This part guides a robot track's sliding idler and holds its tensioning screw. Distances in mm: out from the side wall, forward (+) from the idler's axis, up from the slide's centreline.

- Wall: 3 mm thick, 16.2 mm holes at -205 and -90, for M10 bolts from inside. Behind it lies a 6 mm plate with 11 mm holes for them.
- Slide: plastic liners, together 30 high and 36 deep, centred 63 out, from -162 to -76. Each has a 12 mm peg at -150, one toward the wall.
- The slide's tail can reach back to -204. There an M10 jack screw pushes forward, 63 out.
- Outside: a cover with M4 screws at -213, -150 and -94, 19 up and down.
- On top: a skid strip, M4 screws at -198 and -98.
- A shock lies at -126, 28 down: a 38 mm collar at the wall, a 22 mm eye 46 to 80 out.
- Load at the idler: 1.8 kN back, 0.9 kN down.
- 200 a year, left and right.

The push of 1.8 kN acts 63 mm off the wall, which makes 113 Nm. Two legs 115 mm apart turn that into about 1 kN of pull at the front bolt; the downward load adds more. Each leg has a 16 mm pilot, 2.5 mm long, that takes the shear, and an M10 thread 25 mm deep.

I mill it from 6061-T6 in one piece, so no joint can work loose. It is 144 mm long and 46 mm high. The channel is 30 x 36 mm with 8 mm walls, open to the front and outward. A 14 mm closed end at the back carries the M10 thread. Between the legs an arch clears the shock's collar and leaves a 6 mm back.

The shock's eye would hit the lower wall, so a 28 mm notch is cut there. The upper wall has the same notch, and the skid's threads go through both walls. It can therefore be turned over to fit either side.

The model, in CadQuery:

```python
"""Tension bracket. A channel for the carrier on two legs, each with a pilot in the wall; the jack screw goes through its closed end.

x points forward from the idler's axis, y up from the slide's centreline, z out from the side wall.
"""

import math
import cadquery as cq


def toward(start, length, angle):
    """The point at a length and an angle from start."""
    return (start[0] + length * math.cos(math.radians(angle)), start[1] + length * math.sin(math.radians(angle)))


def bearing_of(a, b):
    """The direction from a to b, in degrees."""
    return math.degrees(math.atan2(b[1] - a[1], b[0] - a[0]))


def grid(xs, ys):
    return [(x, y) for x in xs for y in ys]


def pair(spacing, middle=0):
    return (middle + spacing / 2, middle - spacing / 2)


PITCH = {3: 0.5, 4: 0.7, 5: 0.8, 6: 1, 8: 1.25, 10: 1.5}  # ISO 261 coarse
TAP_DRILL = {3: 2.5, 4: 3.3, 5: 4.2, 6: 5, 8: 6.8, 10: 8.5}
wall_t = 3
hull_w = 330
wall_x = hull_w / 2
track_x = 228
belt_t = 5.5
bar_h = 8
block_h = 7
track_t = belt_t + bar_h + block_h
idler_at = (590, 197)
wheel_d, wheel_first, wheel_pitch = 110, 510, 137
wheel_ats = [(wheel_first - k * wheel_pitch, track_t + wheel_d / 2) for k in range(3)]
reach = track_x - wall_x  # from the wall to the track's middle plane
arm_t = 30
arm_angle = 46
arm_eye = (31, 9)
shock_open = 100
shock_sag = 5
shock_angle = 130
shock_l = shock_open - shock_sag
eye_ats = [toward(at, math.hypot(*arm_eye), arm_angle + bearing_of((0, 0), arm_eye)) for at in wheel_ats]
shock_ats = [toward(eye, shock_l, shock_angle) for eye in eye_ats]
pilot_d = 16
pilot_l = wall_t - 0.5
wall_thread = (10, 25)
tail_h = 26
jack_size = 10
bracket_from, bracket_to, bracket_h, lug_t, back_t = -220, -76, 46, 14, 6
bracket_bolt_ys, leg_l, arch_r = (-205, -90), 30, 9
way_w, way_depth, way_r = tail_h + 4, arm_t + 6, 6.5
way_z, way_top, lug_to = reach - way_depth / 2, reach + way_depth / 2, bracket_from + lug_t
notch_y, notch_l = round(shock_ats[0][0] - idler_at[0]), 28  # room for the front shock's eye
peg_y = -150
peg_hole = 12.2
cover_thread = 10
cover_screws = grid((-213, peg_y, -94), pair((bracket_h + way_w) / 2))
skid_y = (bracket_from + bracket_to) / 2
skid_screws = pair(100)


def drill_depth(size, depth):
    return depth + 3 * PITCH[size]


def tapped(size, depth, at, way):
    """A blind tapped hole from a point, up (way 1) or down (way -1)."""
    deep, core = drill_depth(size, depth), TAP_DRILL[size]
    profile = [
        (0, 0),
        (size / 2, 0),
        (size / 2, depth),
        (core / 2, depth),
        (core / 2, deep),
        (0, deep + 0.18 * core),
    ]
    return (
        cq.Workplane("XZ", origin=at)
        .polyline([(r, way * z) for r, z in profile])
        .close()
        .revolve(360, (0, 0), (0, 1))
    )


def bracket_arch():
    """The room between the bracket's legs; it runs out past the wall face."""
    length = bracket_bolt_ys[1] - bracket_bolt_ys[0] - leg_l
    height = way_z + 2 * arch_r
    return (
        cq.Workplane("XZ", origin=(sum(bracket_bolt_ys) / 2, 0, way_z - back_t - height / 2))
        .rect(length, height)
        .extrude(bracket_h, both=True)
        .edges("|Y")
        .fillet(arch_r)
    )


def bracket_way():
    return (
        cq.Workplane("XY", origin=(lug_to, 0, way_z))
        .box(bracket_to - lug_to + 2 * way_r, way_w, way_depth, centered=(False, True, False))
        .edges("|Z")
        .fillet(way_r)
    )


def guide_blank(height, thickness):
    """The bracket's outline, seen from the side, at its full thickness."""
    notches = (
        cq.Workplane("XY")
        .pushPoints(grid([notch_y], pair(way_w + height)))
        .rect(notch_l, height)
        .extrude(thickness)
    )
    return (
        cq.Workplane("XY", origin=(bracket_from, 0, 0))
        .box(bracket_to - bracket_from, height, thickness, centered=(False, True, False))
        .cut(notches)
    )


body = guide_blank(bracket_h, way_top).cut(bracket_arch()).cut(bracket_way())
body = body.cut(cq.Workplane("XY", origin=(peg_y, 0, 0)).circle(peg_hole / 2).extrude(way_z))

pilots = (
    cq.Workplane("XY")
    .pushPoints([(y, 0) for y in bracket_bolt_ys])
    .circle(pilot_d / 2)
    .extrude(-pilot_l)
    .faces("<Z")
    .edges()
    .chamfer(0.5)
)
body = body.union(pilots)
for y in bracket_bolt_ys:
    body = body.cut(tapped(*wall_thread, (y, 0, -pilot_l), 1))
for at in cover_screws:
    body = body.cut(tapped(4, cover_thread, (*at, way_top), -1))

jack_hole = cq.Workplane("YZ", origin=(bracket_from, 0, reach)).circle(jack_size / 2).extrude(lug_t)
skid_holes = (
    cq.Workplane("XZ", origin=(skid_y, 0, reach))
    .pushPoints([(y, 0) for y in skid_screws])
    .circle(4 / 2)
    .extrude(bracket_h, both=True)
)

result = body.cut(jack_hole).cut(skid_holes)
```
